On the mower's nose there is a gap between the bumper and the sensor band above it. Close it with a coloured accent piece that sheds rain. Datum: ground under the rear axle, x to the tail; all points are mirrored in y.

The bumper's top edge follows the line (-487, 0, 162), (-481, 139, 162), (-449, 162, 162), (-426, 179, 152), (-396, 202, 138), (-376, 219, 131), (-347, 244, 121), (-280, 249, 123) and (-155, 253, 125), rounded at its corners, and is 3.3 mm thick. The band's outer face stands at about (-451, 0), (-444, 112) and (-289, 231); its lower edge will be cut to suit you. From x = -216.6 the wheel arch takes over.

Bumper tabs for 3.9 mm screws from below have their tops at 149 at (-456, 86) and at 106.5 at (-270, 236). Charging leaves hang behind, front faces at x = -441, y = ±44, and must move freely. It only has to survive knocks and sun. 50,000 a year.

One curved ribbon, 3 mm thick, does the job. It is moulded in coloured ASA, which keeps its colour in the sun and needs no paint.

The outer edge is laid out 0.8 mm inside the bumper's inner face, so that the two fit in spite of moulding tolerances over such a long curve. The inner edge runs on behind the band's face, to about x = -444 in the middle. No gap can be looked into, and the charging leaves stay free. Across the nose the inner edge lies 3 mm higher than the outer one, so rain runs forward and off. On the flanks the inner edge stays at z = 125 or higher, so the ribbon falls outward there too, by about 1 mm or more. If it sank to between 120 and 123 with the bumper's edge, the ribbon would fall inward by up to 1.5 mm behind about x = -290, and rain would run in under the band.

Four 8 mm bosses reach down to the bumper's tabs, two at the nose and two on the flanks, and take the screws from below where nobody sees them. The ribbon ends at x = -217, 0.4 mm short of the arch. Towards the corners the bumper slopes inward on its way down. An outer edge set in squarely from the bumper's top edge would keep only about 0.3 mm of room at the corners, and near y = ±115, without a set-back, its lower edge would run about 0.1 mm into the bumper. So the outer edge is laid out from the sloping face at the ribbon's own height, which brings it about 0.6 mm further in at the corners, and its lower edge is set back by 2 mm all along, right across the nose.

The part in build123d (millimetres):

```python
"""Front trim."""

import math
from build123d import *

SIDES = (-1, 1)  # left, right
DRAFT = 1.0
WALL = 3.0
SEAM = 0.4  # between two covers
BOSS = 8.0
PILOT = 3.0
LEDGE_Z = 125  # top of the bumper's flank
BUMPER = [
    ((-487, 0, 162), (-486, 0, 146), (-468, 0, 143), (-469, 0, 84), (-490.9, 0, 75), (-491, 0, 57), (-447, 0, 165), 95),
    ((-481, 139, 162), (-478, 131, 148), (-464, 109, 143), (-465, 110, 84), (-481.5, 137, 76), (-482, 138, 57), (-440, 110, 165), 20),
    ((-449, 162, 162), (-440, 149, 101), (-428, 135, 95), (-428.3, 135.3, 87), (-451, 164, 80), (-452, 165, 55), (-392, 147, 171), 9),
    ((-426, 179, 152), (-421, 168, 108), (-418, 164, 97), (-418.3, 164.3, 88), (-428, 178, 81), (-430, 181, 54), (-370, 163, 161), 12),
    ((-396, 202, 138), (-394.3, 199.3, 114), (-394, 199, 104), (-394.2, 199.2, 96), (-394.6, 199.8, 87), (-396, 202, 54), (-342, 184, 147), 14),
    ((-376, 219, 131), (-376.2, 219.3, 113), (-376.3, 219.5, 104), (-376.4, 219.7, 96), (-376.5, 219.9, 87), (-377, 221, 54), (-324, 198, 136), 12),
    ((-347, 244, 121), (-347.1, 244.2, 111), (-347.2, 244.4, 104), (-347.3, 244.7, 96), (-347.4, 245.1, 87), (-348, 247, 55), (-296, 218, LEDGE_Z), 34),  # from here back the trim's inner edge stays up, so that rain runs outward
    ((-280, 249, 123), (-280, 249.2, 112), (-280, 249.4, 104), (-280, 249.8, 96), (-280, 250.3, 87), (-280, 252, 55), (-262, 226, LEDGE_Z), 30),
    ((-155.5, 253, LEDGE_Z), (-156, 253.2, 113), (-156.5, 253.4, 104), (-157, 253.9, 96), (-157.4, 254.5, 87), (-159, 257, 56), (-155, 228, LEDGE_Z), 0),
]
BUMPER_WALLS = (3.3, 3.9, 4.2, 4.0, 3.8, 3.6)  # from the top edge down
TRIM_END_X = -217
TRIM_FEET = [(-456, 86), (-270, 236)]
BAR_TAB_Z = (145, 149)
FLANK_TAB_Z = (102.5, 106.5)


def lean(height, draft=DRAFT):
    return height * math.tan(math.radians(draft))


def mirrored(points):
    """Each (x, y) on the left and on the right."""
    return [(x, s * y) for x, y in points for s in SIDES]


def rod(d, z0, z1, at=(0, 0)):
    return Solid.make_cylinder(d / 2, abs(z1 - z0), Plane((*at, min(z0, z1))))


def peg(d, root, tip, at=(0, 0), draft=DRAFT / 2 + 0.1):
    """A drafted boss or core pin, d across at its tip."""
    return Solid.make_cone(d / 2 + lean(abs(tip - root), draft), d / 2, abs(tip - root), Plane((*at, root), z_dir=(0, 0, tip - root)))


def spans(points, cuts, closed=False, merge=False):
    """A polygon with rounded corners as Bezier spans, each a list of (index, index, share) between two of its points. merge: roundings may meet."""
    count, out, ends = len(points), [], []
    for i in range(count if closed else count - 1):
        j = (i + 1) % count
        a, b, length = cuts[i], cuts[j], (points[j] - points[i]).length
        meet = merge and a + b > 0.8 * length
        k = 1 / (a + b) if meet else min(1 / length, 0.8 / max(a + b, 1e-9))
        ends.append(((i, j, a * k), (i, j, 1 - b * k), meet))
    for i, (start, end, meet) in enumerate(ends):
        if cuts[i]:
            out.append([ends[i - 1][1], (i, i, 0), start])
        if not meet:
            out.append([start, end])
    return out


def weave(rows, cuts, blends, closed=False, lead=0):
    """The control net of a smooth skin through rows of points: cuts round the corners of each row, blends those from row to row.
    Gives the net and the index ranges of its patches along and across."""
    def join(parts):
        marks, ranges = [parts[0][0]], []
        for part in parts:
            ranges.append(range(len(marks) - 1, len(marks) + len(part) - 1))
            marks += part[1:]
        return marks, ranges

    rows, fine = [[Vector(p) for p in row] for row in rows], []
    for row, cut in zip(rows, cuts):
        marks, across = join(spans(row, cut))
        fine.append([row[i] + (row[j] - row[i]) * t for i, j, t in marks])
    marks, along = join(spans([row[lead] for row in rows], blends, closed, merge=True))
    return [[p + (q - p) * t for p, q in zip(fine[i], fine[j])] for i, j, t in marks], along, across


def inset(net, depth):
    """The net moved against its normals, mitred at the corners."""
    closed = (net[0][0] - net[-1][0]).length < 1e-6

    def legs(line, k, loop=False):
        ends = [(k - 1, k), (k, k + 1)] if 0 < k < len(line) - 1 else [(-2, -1), (0, 1)] if loop else [(0, 1)] if k == 0 else [(-2, -1)]
        return [line[b] - line[a] for a, b in ends]

    def moved(i, j):
        normals = [u.cross(v).normalized() for u in legs([row[j] for row in net], i, closed) for v in legs(net[i], j)]
        mean = sum(normals, Vector()).normalized()
        return net[i][j] - mean * (depth * len(normals) / sum(mean.dot(n) for n in normals))

    return [[moved(i, j) for j in range(len(net[0]))] for i in range(len(net))]


def patches(net, along, across):
    return [Face.make_bezier_surface([[net[i][j] for j in cols] for i in rows]) for rows in along for cols in across]


def rim(lines, ranges):
    """Faces between two or three lines of control points."""
    return [Face.make_bezier_surface([[line[i] for line in lines] for i in part]) for part in ranges]


def sheet(net, along, across, back, rounds=(0, 0)):
    """The solid between a net and its back; rounds: how far its first and last long edges are rounded off on the front."""
    front, faces = [list(row) for row in net], []
    for (edge, inner), cut in zip(((0, 1), (-1, -2)), rounds):
        for row in front:
            row[edge] += (row[inner] - row[edge]).normalized() * cut
        corner = [a[edge] + (b[edge] - a[edge]) * (0.15 if edge else 0) for a, b in zip(net, back)]  # the lower one starts with draft
        lines = [[row[edge] for row in front], *[corner] * bool(cut), [row[edge] for row in back]]
        faces += rim(lines, along)
        if cut:
            faces += [Face(Wire([Edge.make_bezier(front[k][edge], corner[k], back[k][edge]), Edge.make_line(back[k][edge], front[k][edge])])) for k in (0, -1)]
    for k in (0, -1):
        faces += rim([front[k], back[k]], across)
    return Solid(Shell(patches(front, along, across) + patches(back, along, across) + faces))


def both(half):
    """Stations of one side, preceded by their mirror images; half[0] lies on the centre line."""
    return [[(x, -y, z) for x, y, z in row] for row in half[:0:-1]] + list(half)


def twice(values):
    return list(values[:0:-1]) + list(values)


def bumper_net(share=0.0, more=0.0):
    """The bumper's face, or a share of its wall and so much more further in."""
    net, along, across = weave(both([row[:6] for row in BUMPER]), [[0, 0, 0, 0, 6, 0]] * (2 * len(BUMPER) - 1), twice([row[-1] for row in BUMPER]))
    walls = [*BUMPER_WALLS[:4], *[BUMPER_WALLS[4]] * 3, BUMPER_WALLS[5]]
    return [[p + (q - p) * (wall * share + more) for p, q, wall in zip(a, b, walls)] for a, b in zip(net, inset(net, 1))], along, across


def trim_form(above, below):
    """The trim's ribbon inside the bumper's top edge, between two heights over and under its face."""
    net, along, _ = bumper_net()
    inner = weave(both([(row[0], row[6]) for row in BUMPER]), [[0, 0]] * (2 * len(BUMPER) - 1), twice([row[-1] for row in BUMPER]))[0]
    # The bumper's face leans, so the outer edge is found on it at the ribbon's own height
    ribbon = [[b[0] + (b[1] - b[0]) * ((a[0].Z - b[0].Z) / (b[1].Z - b[0].Z)), c[1]] for a, b, c in zip(net, bumper_net(1, 2 * SEAM)[0], inner)]
    up, down = ([[p + Vector(0, 0, dz) for p in row] for row in ribbon] for dz in (above, -below))
    down = [[outer + (inner - outer).normalized() * 2, inner] for outer, inner in down]  # clear of the bumper, which slopes in below
    return sheet(up, along, [range(2)], down)


def side_view(*corners):
    """An outline (x, z, rounding), drawn right across the mower."""
    points = [Vector(x, -300, z) for x, z, _ in corners]
    edges = []
    for part in spans(points, [r for *_, r in corners], closed=True):
        marks = [points[i] + (points[j] - points[i]) * t for i, j, t in part]
        edges.append(Edge.make_bezier(*marks) if len(marks) == 3 else Edge.make_line(*marks))
    return Solid.extrude(Face(Wire(edges)), (0, 600, 0))


with BuildPart() as trim:
    add(trim_form(0, WALL))
    add(side_view((-500, 100, 0), (TRIM_END_X, 100, 0), (TRIM_END_X, 200, 0), (-500, 200, 0)), mode=Mode.INTERSECT)
    for at, tip, root in zip(TRIM_FEET, (BAR_TAB_Z[1], FLANK_TAB_Z[1]), (162.5, 121.5)):
        with Locations(*mirrored([at])):
            add(peg(BOSS, root, tip))
            add(rod(PILOT, tip, root - 1), mode=Mode.SUBTRACT)

result = trim.part
```
